Each powered door has a slip clutch that protects its gearmotor from a pulling hand. This part joins the motor's shaft to the clutch.

All depths are below the underside of the mounting plate, on the shaft's axis:

- Shaft: 6 mm, with a flat that leaves 5.5 mm across; the shaft ends at 10 mm and the flat covers all of it below the plate.
- Crank: a 5 mm thick plate, top face at 7.5 mm, with a reamed 12 mm eye.
- Tolerance ring: bought, 5 mm high, fits between the eye and a 10.5 mm seat. It slips at 1.6 N m.
- Motor screws: the heads of two hang down to 1.65 mm, their near edges 9.2 mm from the axis.
- Guide link: with the door open, it comes within 11 mm of the axis, at 4 to 14 mm.

The crank must not ride up against the mounting plate. The part turns through 100 degrees with the shaft and must be removable from it. Indoors. Annual quantity 3,200.

The ring fixes the lower half: a seat 10.5 mm across and 5 mm long, with a chamfer to start the ring. The rest is a collar, 17 mm across and 7 mm high. It reaches 2.5 mm over the crank's eye all round, so the crank can't ride up, and its top stays 0.5 mm below the mounting plate. It clears the motor screws' heads by 0.7 mm and the guide link by 2.5 mm, so it can't grow much wider.

A set screw in the collar bears on the shaft's flat. At 17 mm across, an M4 x 6 screw ends flush with the outside when it touches the flat, and 5.5 mm of thread hold it.

The 6 mm bore runs right through, with a lead-in at the top; the shaft fills 9.5 of its 12 mm. Under the ring 2.25 mm of wall remain.

It is turned from free-cutting steel, with bore and seat in one set-up, then zinc-plated.

CAD program (build123d, mm):

```python
"""Clutch hub. Its shoulder lies on z = 0. The set screw in its collar bears on the flat of the motor's shaft."""

import math
from build123d import *

LEAD_IN = 0.5
CRANK_T = 5
CLUTCH_HUB = (17, 7)
CLUTCH_RING = (12, 10.5)
WORM_SHAFT = 6  # output shaft's diameter
X = Vector(1, 0, 0)
Z = Vector(0, 0, 1)


def outline(corners):
    """A face from corners (u, v) or (u, v, radius)."""
    runs = []
    for k, corner in enumerate(corners):
        here, before, after = (Vector(*corners[(k + d) % len(corners)][:2]) for d in (0, -1, 1))
        if len(corner) < 3:
            runs.append((here,))
            continue
        a, b = (before - here).normalized(), (after - here).normalized()
        half = math.acos(a.dot(b)) / 2
        leg = corner[2] / math.tan(half)
        runs.append((here + a * leg, here + (a + b).normalized() * corner[2] * (1 / math.sin(half) - 1), here + b * leg))
    edges = []
    for run, after in zip(runs, runs[1:] + runs[:1]):
        if len(run) == 3:
            edges.append(Edge.make_three_point_arc(*run))
        if (run[-1] - after[0]).length > 1e-6:
            edges.append(Edge.make_line(run[-1], after[0]))
    face = Face(Wire(edges))
    return face if face.normal_at().Z > 0 else -face


def facing(at, way):
    """A plane at a point, square to a direction, with its x axis level."""
    way = Vector(way).normalized()
    return Plane(tuple(at), x_dir=X if abs(way.Z) > 0.99 else Z.cross(way), z_dir=way)


def pin(at, way, d, length):
    return Solid.make_cylinder(d / 2, length, facing(at, way))


def add_lead_in(at, way, d):
    add(Solid.make_cone(d / 2 + LEAD_IN, d / 2, LEAD_IN, facing(at, way)), mode=Mode.SUBTRACT)


def lathe(corners):
    """A round part from its half section (radius, z)."""
    with BuildPart() as part:
        revolve(Plane.XZ * outline(corners), Axis.Z)
    return part.part


(collar, high), seat, bore = CLUTCH_HUB, CLUTCH_RING[1] / 2, WORM_SHAFT / 2
with BuildPart() as hub:
    add(lathe([(bore, -CRANK_T), (seat - LEAD_IN, -CRANK_T), (seat, LEAD_IN - CRANK_T), (seat, 0), (collar / 2, 0), (collar / 2, high), (bore, high)]))
    add_lead_in((0, 0, high), -Z, WORM_SHAFT)
    add(pin((0, 0, high / 2), -X, 4, collar), mode=Mode.SUBTRACT)

result = hub.part
```
